This panel carries the main switch and the charging socket at the back of a robot. It also gives the moulded rear shell something firm to be screwed to.

It fixes to the top of a horizontal plate with two M4 screws, 80 apart. Measure from the midpoint of those screws, on the plate's top. The plate ends 16 behind them. The shell's inner face is vertical, 30 behind them, and has a window 88 wide and 54 high, centred 68 below the plate's top. Four M4 screws come through the shell from outside, on a 103 x 44 pattern about the window's centre.

The rocker switch snaps into a 23 mm hole in sheet of about 2 mm and has a 26 mm bezel. The socket needs a 16.2 mm hole, and its plug has a 19 mm ring.

Allow 50 N on the plug, in or out. Cleaners wipe the area with disinfectant. 1,000 a year.

The panel has to reach over the plate's edge and hang behind the window, which is a simple angle with one bend. It is laser cut from 2 mm DC01, the thickness that suits the switch's snap wings, and powder coated against the disinfectant.

If the shell gave no support, 50 N on the plug would act 70 mm below the bend: 3,500 N mm on 120 × 2² / 6 = 80 mm³, or 44 MPa. Mild steel takes that easily.

At 120 mm wide the sheet covers the shell's screw pattern, and it ends 10 mm below the lower row. Those four holes have pressed-in M4 nuts, since nobody can hold a nut behind the shell. Switch and socket sit side by side at the window's mid-height, 31 mm apart. That leaves 8.5 mm between bezel and plug ring, and both stay inside the window.

The model, in CadQuery:

```python
"""Switch panel, in the robot's own coordinates: the midpoint of the two plate screws, on the plate's top, lies at (0, 208, 164). The rear is +y and up is +z."""

import cadquery as cq

SIDES = (1, -1)  # the robot's left, then its right
WALL = 3  # moulded shells
CLEAR = {2.5: 2.9, 3: 3.4, 3.5: 3.9, 4: 4.5, 5: 5.5, 6: 6.6}  # clearance holes
PORT_SIZE = (120, 70)
PORT_Z = 96
PORT_Y = 241
PORT_SCREWS = (103, 44)
PANEL_HOLE = 16.2
PLATE_T = 4
LOAD_Z = 160
LOAD_TOP = LOAD_Z + PLATE_T
CLINCH = {4: (5.4, 7.9, 2), 5: (6.4, 8.7, 2), 6: (8.7, 11, 4)}  # hole, body, height
PANEL_T, PANEL_WIDTH, PANEL_SCREW_Y, SWITCH_D, SWITCH_X, CHARGE_X = 2, 120, 208, 23, -4, 27


def across(y):
    """The plane at y as seen from the front; its normal points forward."""
    return cq.Workplane("XZ", origin=(0, y, 0))


def corners(length, width, x=0, y=0):
    return [(x + a * length / 2, y + b * width / 2) for a in SIDES for b in SIDES]


PANEL_SCREWS = [(s * PANEL_WIDTH / 3, PANEL_SCREW_Y) for s in SIDES]

face = PORT_Y - WALL
bottom = PORT_Z - PORT_SIZE[1] / 2 + 3
top = LOAD_TOP + PANEL_T
front = PANEL_SCREW_Y - 8

panel = (
    cq.Workplane("YZ")
    .polyline([
        (face, bottom),
        (face, top),
        (front, top),
        (front, LOAD_TOP),
        (face - PANEL_T, LOAD_TOP),
        (face - PANEL_T, bottom),
    ])
    .close()
    .extrude(PANEL_WIDTH / 2, both=True)
)

# the bend, outside and inside
panel = panel.edges(cq.selectors.NearestToPointSelector((0, face, top))).fillet(2 * PANEL_T)
panel = panel.edges(cq.selectors.NearestToPointSelector((0, face - PANEL_T, LOAD_TOP))).fillet(PANEL_T)

panel = (
    panel.copyWorkplane(across(face))
    .pushPoints(corners(*PORT_SCREWS, 0, PORT_Z))
    .circle(CLINCH[4][0] / 2)
    .cutBlind(PANEL_T)
    .pushPoints([(SWITCH_X, PORT_Z)])
    .circle(SWITCH_D / 2)
    .cutBlind(PANEL_T)
    .pushPoints([(CHARGE_X, PORT_Z)])
    .circle(PANEL_HOLE / 2)
    .cutBlind(PANEL_T)
    .copyWorkplane(cq.Workplane("XY", origin=(0, 0, LOAD_TOP)))
    .pushPoints(PANEL_SCREWS)
    .circle(CLEAR[4] / 2)
    .cutBlind(PANEL_T)
)

result = panel
```
